This wall closes the rear of a servo motor, holds the rear bearing and carries the encoder's cover. Datum: housing's rear face z = 0, z outward, y up; angles from x.

- Housing: 140 across flats, each corner cut back 23.5 square as a channel for the motor's mounting screws, to be kept open; bore 121 H7, 8 deep; M6 threads at (±62, ±36); Ø4 dowel at (22, −63), 4 proud
- Bearing Ø52 x 15, z = −38 to −23. A loose ring, rear face at z = −36, clamps it with 10 kN through four M4 threads on Ø60 at 30°, 120°, 210°, 300°; undone from outside
- Cover: bore 74, face z = 16, M4 screws on Ø94 at the same angles
- Encoder strap: M3 screws on Ø65 at 0° and 180°, seat z = 24; screw heads at radius 24 reach in to z = 21
- Leads run outside radius 40, z = −36 to −15
- Radial load 0.2 kN; IP65; 2,000 yearly

The bearing lies well inside the housing, so a long hub reaches in to it from the end wall. That shape suits a gravity die casting in A356, drafted 2°, or 1° on the four screw bosses, and turned from both sides.

The hub is 65 across, which leaves 6.5 mm round the bearing. It stops at z = −35.7, 0.3 mm short of the clamping ring, so the 10 kN goes through the bearing's outer ring and not into the hub. The four M4 screws pass down the hub from sunk seats inside the cover's spigot, where they stay dry.

The end wall is 7 mm thick, too thin for the cover's threads, which need 13 mm with run-out. Four ribs 9 mm wide stand behind them and keep the holes blind.

Two pads 1 mm high carry the strap, and a recess 57 wide and 4 deep clears its screw heads by 1 mm. Both spigots have O-ring grooves.

The part in FreeCAD (millimetres):

```python
"""Rear shield."""

import math
import FreeCAD as App
import Part
from FreeCAD import Vector

FRAME = 140
CAST_STOCK, CAST_DRAFT = 1.5, 2  # gravity die castings
LEAD_IN = 0.5
GROOVE_W = 2.65
GROOVE_DEPTH = 1.6
MOUTH_L = 2
SPIGOT_D, SPIGOT_L, SPIGOT_BORE, SPIGOT_PLAY = 121, 7, 111, 0.04  # the shield in the housing, H7/g6
DOWEL_D, DOWEL_L, DOWEL_PLAY, DOWEL_AT = 4, 10, 0.3, (22, -63)  # clocks the shield
CLEARANCE = {3: 3.4, 4: 4.5, 5: 5.5, 6: 6.6}
PITCH = {3: 0.5, 4: 0.7, 5: 0.8, 6: 1, 8: 1.25, 12: 1.75}
FLANGE_T = 18
TIE_FAR = 62
TIE_NEAR = 36
TIE_THREAD = 6
HOUSING_X, HOUSING_L = FLANGE_T, 298
FACE_W, CHANNEL_R = 93, 12
K_FIT = 0.01
HUB_X = 231.5
HUB_L = 20
REAR_BEARING, REAR_BEARING_X = (25, 52, 15), 278  # 6205, located both ways
BRAKE_X = HUB_X + HUB_L
BRAKE_L = 20
SHIM_T = 0.5
RETAINER_T, RETAINER_GAP, RETAINER_PCD, RETAINER_THREAD, RETAINER_SCREW_L, RETAINER_SINK_D = 8, 0.3, 60, 4, 40, 7.5
SHIELD_X = HOUSING_X + HOUSING_L
SHIELD_T, STEP_D, STEP_END, SCALLOP_D = 8, 132, 16, 14
REBATE_D, REBATE_L = 128, 3.5  # the round step's turned end
SHIELD_WALL, REAR_HUB_D, REAR_THROAT, BOSS_D = 7, 65, 46, 11
NOSE_RECESS_D, NOSE_RECESS_DEPTH, ARM_PAD_W, ARM_PAD_H = 57, 4, 10, 1  # the torque arm stands free on two pads
CAN_SPIGOT_D, CAN_PCD, CAN_THREAD, CAN_DEPTH, CAN_RIB_W, CAN_RIB_TOP = 74, 94, 4, 10.5, 9, -3
ARM_PCD = 65
ARM_THREAD = 3
ARM_DEPTH = 7
CAN_X = SHIELD_X + STEP_END
FLUTE_ANGLE = 30


def polar(radius, angle):
    return radius * math.cos(math.radians(angle)), radius * math.sin(math.radians(angle))


def circle_of(diameter, count, first=0):
    return [polar(diameter / 2, first + k * 360 / count) for k in range(count)]


def corners_of(width, height):
    return [(u * width / 2, v * height / 2) for u, v in ((1, 1), (-1, 1), (-1, -1), (1, -1))]


def lean(length, angle):
    return length * math.tan(math.radians(angle))


REAR_TIES = corners_of(2 * TIE_FAR, 2 * TIE_NEAR)
RETAINER_HOLES = circle_of(RETAINER_PCD, 4, FLUTE_ANGLE)
CAN_HOLES = circle_of(CAN_PCD, 4, FLUTE_ANGLE)
ARM_HOLES = circle_of(ARM_PCD, 2)
SHIM_X = BRAKE_X + BRAKE_L
RETAINER_X = SHIM_X + SHIM_T
RETAINER_END = RETAINER_X + RETAINER_T
REAR_HUB_END = RETAINER_END + RETAINER_GAP - SHIELD_X
RETAINER_SCREW_X = RETAINER_X + 0.5 + RETAINER_SCREW_L
REAR_SHOULDER = REAR_BEARING_X + REAR_BEARING[2] - SHIELD_X
ARM_X = CAN_X + SPIGOT_L + ARM_PAD_H


def outline(points, z=0):
    """A closed outline at height z; a point's third number is the radius of that corner."""
    corners = []
    for before, point, after in zip([points[-1], *points[:-1]], points, [*points[1:], points[0]]):
        corner = Vector(point[0], point[1], z)
        if len(point) < 3:
            corners.append((corner,))
            continue
        radius = point[2]
        back = (Vector(before[0], before[1], z) - corner).normalize()
        ahead = (Vector(after[0], after[1], z) - corner).normalize()
        inward = (back + ahead).normalize()
        half = back.getAngle(ahead) / 2
        reach = radius / math.tan(half)
        corners.append((corner + back * reach, corner + inward * (radius / math.sin(half) - radius), corner + ahead * reach))
    edges = []
    for corner, following in zip(corners, [*corners[1:], corners[0]]):
        if len(corner) == 3:
            edges.append(Part.Arc(*corner).toShape())
        edges.append(Part.LineSegment(corner[-1], following[0]).toShape())
    return Part.Wire(edges)


def turned(*points):
    """A solid turned about the axis, from half its section as (radius, z)."""
    face = Part.Face(outline(points))
    face.rotate(Vector(0, 0, 0), Vector(1, 0, 0), 90)
    return face.revolve(Vector(0, 0, 0), Vector(0, 0, 1), 360)


def drill(z, places, diameter, depth):
    """Plain holes down from a face; threads are drawn at their major diameter."""
    return [Part.makeCylinder(diameter / 2, depth, Vector(x, y, z - depth)) for x, y in places]


def tap(z, places, thread, depth):
    """Blind tapped holes: the thread, and the tap drill's run-out and point below it."""
    core, floor = (thread - PITCH[thread]) / 2, -depth - 3 * PITCH[thread]
    hole = turned((0, 0), (thread / 2, 0), (thread / 2, -depth), (core, -depth), (core, floor), (0, floor - lean(core, 20)))
    return [hole.translated(Vector(x, y, z)) for x, y in places]


def spigot(diameter, root, way):
    """A spigot's outside from its root to its tip, with O-ring groove and lead-in."""
    r, floor, near, far = (diameter - SPIGOT_PLAY) / 2, diameter / 2 - GROOVE_DEPTH, MOUTH_L, MOUTH_L + GROOVE_W
    steps = [(r, 0), (r, near), (floor, near), (floor, far), (r, far), (r, SPIGOT_L - LEAD_IN), (r - LEAD_IN, SPIGOT_L)]
    return [(radius, root + way * z) for radius, z in steps]


def fourfold(eighth):
    """A square section from the points of one half face, which end on the diagonal."""
    quarter = eighth + [(p[1], p[0], *p[2:]) for p in eighth[-2::-1]]
    points = []
    for _ in range(4):
        points += quarter
        quarter = [(p[1], -p[0], *p[2:]) for p in quarter]
    return points


def channel(inset=0):
    """Half a face of the frame and its corner channel, drawn in by the inset."""
    side = FACE_W / 2 - inset
    return [(side, FRAME / 2 - inset, 1 - inset), (side, side, CHANNEL_R + inset)]


NOSE_END = ARM_X - SHIELD_X


def cast_rear_shield():
    stock, floor = CAST_STOCK, STEP_END - SHIELD_WALL
    tip, back, nose, hub_end = -SPIGOT_L - stock, STEP_END + stock, NOSE_END + stock, REAR_HUB_END - stock
    seat, throat, waist = REAR_BEARING[1] / 2 - stock, REAR_THROAT / 2 - stock, REAR_SHOULDER + 4

    plate = Part.makeLoft([
        outline(fourfold(channel()), -stock),
        outline(fourfold(channel(lean(SHIELD_T + stock, CAST_DRAFT))), SHIELD_T)], True, True)
    step_l = back - SHIELD_T
    draft = lean(step_l, CAST_DRAFT)
    step = Part.makeCone(STEP_D / 2, STEP_D / 2 - draft, step_l, Vector(0, 0, SHIELD_T))
    step = step.cut([Part.makeCone(SCALLOP_D / 2, SCALLOP_D / 2 + draft, step_l, Vector(x, y, SHIELD_T)) for x, y in REAR_TIES])
    shield = plate.fuse(step)
    shield = shield.cut(Part.makeCylinder((SPIGOT_D - 4) / 2, back + stock, Vector(0, 0, -stock)))
    body = turned(
        (SPIGOT_D / 2 + stock + 0.3, -stock), (SPIGOT_D / 2 + stock, tip), (SPIGOT_BORE / 2, tip), (SPIGOT_BORE / 2 - lean(floor - tip, CAST_DRAFT), floor, 3),
        (REAR_HUB_D / 2 + lean(floor - hub_end, CAST_DRAFT), floor, 3), (REAR_HUB_D / 2, hub_end), (seat, hub_end),
        (seat - 0.5, REAR_SHOULDER - stock, 1), (throat + 0.2, REAR_SHOULDER - stock), (throat, waist), (throat + 2.5, waist + 1),
        (throat + 2.5 + lean(nose - waist, CAST_DRAFT), nose), (CAN_SPIGOT_D / 2 + stock, nose), (CAN_SPIGOT_D / 2 + stock + 0.3, back),
        (SPIGOT_D / 2 + stock + 0.3, back))
    shield = shield.fuse(body).removeSplitter()

    # bosses for the retainer's screws, and ribs that take the can's screws
    boss_l = floor - hub_end + 1
    bosses = [Part.makeCone(BOSS_D / 2, BOSS_D / 2 + lean(boss_l, 1), boss_l, Vector(x, y, hub_end))
              for x, y in circle_of(REAR_HUB_D, 4, FLUTE_ANGLE)]
    rib_l, rib_r = (SPIGOT_BORE - REAR_HUB_D) / 2 + 3, (REAR_HUB_D + SPIGOT_BORE) / 4
    draft = lean(floor + 1 - CAN_RIB_TOP, CAST_DRAFT)
    rib = Part.makeLoft([
        outline([(rib_r + x, y) for x, y in corners_of(rib_l, CAN_RIB_W)], floor + 1),
        outline([(rib_r + x, y) for x, y in corners_of(rib_l - 2 * draft, CAN_RIB_W - 2 * draft)], CAN_RIB_TOP)], True, True)
    ribs = [rib.rotated(Vector(0, 0, 0), Vector(0, 0, 1), FLUTE_ANGLE + k * 90) for k in range(4)]
    shield = shield.fuse(bosses).removeSplitter()
    return shield.fuse(ribs).removeSplitter()


REAR_SEAT = [((REAR_BEARING[1] + K_FIT) / 2 + LEAD_IN, REAR_HUB_END), ((REAR_BEARING[1] + K_FIT) / 2, REAR_HUB_END + LEAD_IN),
             ((REAR_BEARING[1] + K_FIT) / 2, REAR_SHOULDER), (REAR_THROAT / 2, REAR_SHOULDER), (REAR_THROAT / 2, REAR_SHOULDER + 6)]
STEP_CUT = [(REBATE_D / 2, STEP_END), (REBATE_D / 2, STEP_END - REBATE_L), (STEP_D / 2 + 1, STEP_END - REBATE_L)]
CAN_SPIGOT = spigot(CAN_SPIGOT_D, STEP_END, 1)
CAN_SPIGOT += [(CAN_SPIGOT[-1][0], NOSE_END)]
NOSE_RECESS = [(NOSE_RECESS_D / 2, NOSE_END), (NOSE_RECESS_D / 2, NOSE_END - NOSE_RECESS_DEPTH), (REAR_THROAT / 2, NOSE_END - NOSE_RECESS_DEPTH)]
RETAINER_SINK_DEPTH = ARM_X - RETAINER_SCREW_X

shield = cast_rear_shield()
# housing face and spigot; hub face and bearing seat; step, can face, spigot and recess
shield = shield.cut(turned((FRAME, 0), *spigot(SPIGOT_D, 0, -1), (SPIGOT_BORE / 2 - 1, -SPIGOT_L), (SPIGOT_BORE / 2 - 1, -SPIGOT_L - 5), (FRAME, -SPIGOT_L - 5)))
shield = shield.cut(turned((0, REAR_HUB_END - 5), (FRAME, REAR_HUB_END - 5), (FRAME, REAR_HUB_END), *REAR_SEAT, (0, REAR_SEAT[-1][1])))
shield = shield.cut(turned(*STEP_CUT[::-1], *CAN_SPIGOT, *NOSE_RECESS, (REAR_THROAT / 2, NOSE_END + 5), (STEP_D / 2 + 1, NOSE_END + 5)))
around_pads = Part.makeCylinder(CAN_SPIGOT_D / 2, ARM_PAD_H, Vector(0, 0, NOSE_END - ARM_PAD_H))
around_pads = around_pads.cut(Part.makeBox(
    CAN_SPIGOT_D + 1, ARM_PAD_W, ARM_PAD_H, Vector(-(CAN_SPIGOT_D + 1) / 2, -ARM_PAD_W / 2, NOSE_END - ARM_PAD_H)))
shield = shield.cut(around_pads)
shield = shield.cut(drill(SHIELD_T, REAR_TIES, CLEARANCE[TIE_THREAD], SHIELD_T))
shield = shield.cut(Part.makeCylinder((DOWEL_D + DOWEL_PLAY) / 2, DOWEL_L / 2, Vector(*DOWEL_AT, 0)))
# the retainer's screws go in from the rear, so the shield comes off and leaves the bearing on the shaft
shield = shield.cut(drill(NOSE_END, RETAINER_HOLES, RETAINER_SINK_D, RETAINER_SINK_DEPTH))
shield = shield.cut(drill(NOSE_END, RETAINER_HOLES, CLEARANCE[RETAINER_THREAD], NOSE_END - REAR_HUB_END))
shield = shield.cut(tap(STEP_END, CAN_HOLES, CAN_THREAD, CAN_DEPTH))
shield = shield.cut(tap(NOSE_END, ARM_HOLES, ARM_THREAD, ARM_DEPTH))

result = shield.removeSplitter()
Part.show(result)
```
